- Carries a drone's stabilised camera, and rests on soft dampers that keep rotor vibration out. Datum: the camera's yaw axis, y forward, z = 0 at the yaw motor's upper face.
- Dampers: four, at (±24.5, -12.5) and (±22, 7.5), each with a neck 3 mm across and 1.6 mm long.
- Yaw motor below: 14 mm across, two M1.6 threads at x = ±4.4, 2.6 mm deep, with the rotor 0.2 mm beyond. Screws are M1.6 x 4. Leads pass through its 2.6 mm bore.
- Driver board above: 1 mm thick, underside at z = 3.5, front edge at y = -2.5, holes at (±16, -11.5). Its screws are thread-forming, 1.7 x 4.5.
- The link under the motor has two upright fingers, 2 mm across, 9 mm from the axis at ±47° from +x. They reach up to z = -2.9 and must be stopped just beyond 30° of yaw either way.
- Two fixed bosses, 4 mm across, pass at (±28.2, -2.5).
- Hanging load about 55 g. Quantity 20,000 yearly.

With only 0.55 N hanging from it, a flat plate moulded in PC-ABS is stiff enough. Its thickness comes from the screws: at 1.6 mm, a 4 mm screw enters the motor by 2.4 mm and ends 0.4 mm short of the rotor. The same 1.6 mm fits the dampers' necks.

The outline reaches round the four dampers and draws in to a waist between them. A straight edge there would run into the fixed bosses.

One round lug, 2.4 mm across, hangs 4.8 mm down at 9 mm from the axis. It overlaps the link's fingers by 1.9 mm and meets one of them about 4° beyond either end of the 30° range, so no separate stop is needed. Two short bosses lift the driver board off the plate and give its screws a depth of 3.5 mm, where the plate alone has 1.6 mm. The board ends 0.9 mm behind the motor's screw heads. A 3.6 mm hole over the motor's bore passes the leads.

The model, in build123d:

```python
"""Gimbal plate. The brief's datum, on the yaw axis at the motor's upper face, lies at (0, 70.5, 62.5) here."""

import math
from build123d import *

DRAFT = 1
BOSS_D = 3.8
PILOT_D = 1.3
CAMERA_Y = 79
CAMERA_Z = 30
GIMBAL_MOTOR_H = 6.5
GIMBAL_BORE = 2.6
GIMBAL_SCREW_R = 4.4
YAW_REACH = 20
YAW_DROP = 26
ROLL_DROP = 22
LINK_T = 1.6
YAW_Y, YAW_Z = CAMERA_Y - ROLL_DROP - GIMBAL_MOTOR_H + YAW_REACH, CAMERA_Z + YAW_DROP
STOP_R = 9
LUG_D = 2.4
LUG_H = 4.8
PLATE_Z, PLATE_T = YAW_Z + GIMBAL_MOTOR_H, LINK_T
DAMPERS = [(24.5, 58), (22, 78)]
DAMPER_NECK = 3
GIMBAL_BOARD_Z = 66
GIMBAL_BOARD_SCREWS = [(16, 59)]


def tan(degrees):
    return math.tan(math.radians(degrees))


def pairs(places):
    """Places on the right, with their twins on the left."""
    return [(side * x, *rest) for x, *rest in places for side in ((1, -1) if x else (1,))]


def whole(half):
    """The corners of a symmetric outline, from those of its right half."""
    return [*half, *((-x, y, r) for x, y, r in reversed(half) if x)]


def outline(corners, inset=0):
    """A face through rounded corners, drawn in by inset."""
    points = [Vector(x, y) for x, y, _ in corners]
    hand = math.copysign(1, sum(a.cross(b).Z for a, b in zip(points, points[1:] + points[:1])))
    ends = []
    for k, point in enumerate(points):
        a, b = (point - points[k - 1]).normalized(), (points[(k + 1) % len(points)] - point).normalized()
        turn = math.atan2(a.cross(b).Z, a.dot(b))
        point += Vector(0, 0, hand).cross(a + b) * (inset / (1 + a.dot(b)))
        radius = corners[k][2] and max(corners[k][2] - inset * hand * math.copysign(1, turn), 0.2)
        reach = radius * math.tan(abs(turn) / 2)
        ends.append((point - a * reach, a, point + b * reach))
    edges = []
    for (start, way, end), following in zip(ends, ends[1:] + ends[:1]):
        if (end - start).length > 1e-6:
            edges.append(Edge.make_tangent_arc(start, way, end))
        if (following[0] - end).length > 1e-6:
            edges.append(Edge.make_line(end, following[0]))
    return Face(Wire(edges))


def feature(solids, mode, twin):
    """Adds solids to the piece being built, or takes them from it; twin repeats them on the left."""
    solids = solids + [s.mirror(Plane.YZ) for s in solids] * twin
    if mode != Mode.PRIVATE:
        add(solids, mode=mode)
    return solids[0] if len(solids) == 1 else solids


def edges_at(shape, z, on=Plane.XY):
    """The edges of a shape that lie flat at that height over a plane."""
    return shape.edges().filter_by(lambda e: all(abs((e @ s - on.origin).dot(on.z_dir) - z) < 0.01 for s in (0, 0.4, 1)))


def prism(corners, z0, z1, draft=DRAFT, inset=0, on=Plane.XY, mode=Mode.ADD, twin=False, radius=0):
    """An extrusion of an outline from z0 to z1 that narrows on its way by the draft; radius rounds its end."""
    ends = [on * (Pos(0, 0, z) * outline(corners, inset + abs(z - z0) * tan(draft))) for z in (z0, z1)]
    solid = Solid.make_loft([f.outer_wire() for f in ends], ruled=True)
    return feature([solid.fillet(radius, edges_at(solid, z1, on)) if radius else solid], mode, twin)


def posts(places, z0, z1, d, draft=DRAFT, on=Plane.XY, mode=Mode.ADD, twin=False, radius=0):
    """Round bosses or holes, d across at z0, that narrow toward z1 by the draft; radius rounds their ends."""
    way, height = math.copysign(1, z1 - z0), abs(z1 - z0)
    post = Solid.make_cone(d / 2, d / 2 - height * tan(draft), height) if draft else Solid.make_cylinder(d / 2, height)
    post = post.fillet(radius, edges_at(post, height)) if radius else post
    return feature([on * (Plane((x, y, z0), (1, 0, 0), (0, 0, way)) * post) for x, y in places], mode, twin)


CUT = Mode.SUBTRACT

(back_x, back_y), (front_x, front_y) = DAMPERS
plan = [(0, 57, 20), (back_x + 3.6, back_y - 5.5, 3.6), (back_x + 3.6, back_y + 4, 3), (14, 66, 3), (14, 71, 3), (front_x + 3.6, front_y - 3.5, 3), (front_x + 3.6, front_y + 3.6, 3.6), (0, 79, 30)]
with BuildPart() as plate:
    prism(whole(plan), PLATE_Z, PLATE_Z + PLATE_T, 0)
    posts([(STOP_R, YAW_Y)], PLATE_Z, PLATE_Z - LUG_H, LUG_D)
    posts(pairs(GIMBAL_BOARD_SCREWS), PLATE_Z + PLATE_T, GIMBAL_BOARD_Z, BOSS_D + 0.2)
    posts(pairs(GIMBAL_BOARD_SCREWS), PLATE_Z, GIMBAL_BOARD_Z, PILOT_D, 0, mode=CUT)
    posts(pairs(DAMPERS), PLATE_Z, PLATE_Z + PLATE_T, DAMPER_NECK, 0, mode=CUT)
    posts(pairs([(GIMBAL_SCREW_R, YAW_Y)]), PLATE_Z, PLATE_Z + PLATE_T, 1.8, 0, mode=CUT)
    posts([(0, YAW_Y)], PLATE_Z, PLATE_Z + PLATE_T, GIMBAL_BORE + 1, 0, mode=CUT)

result = plate.part
```
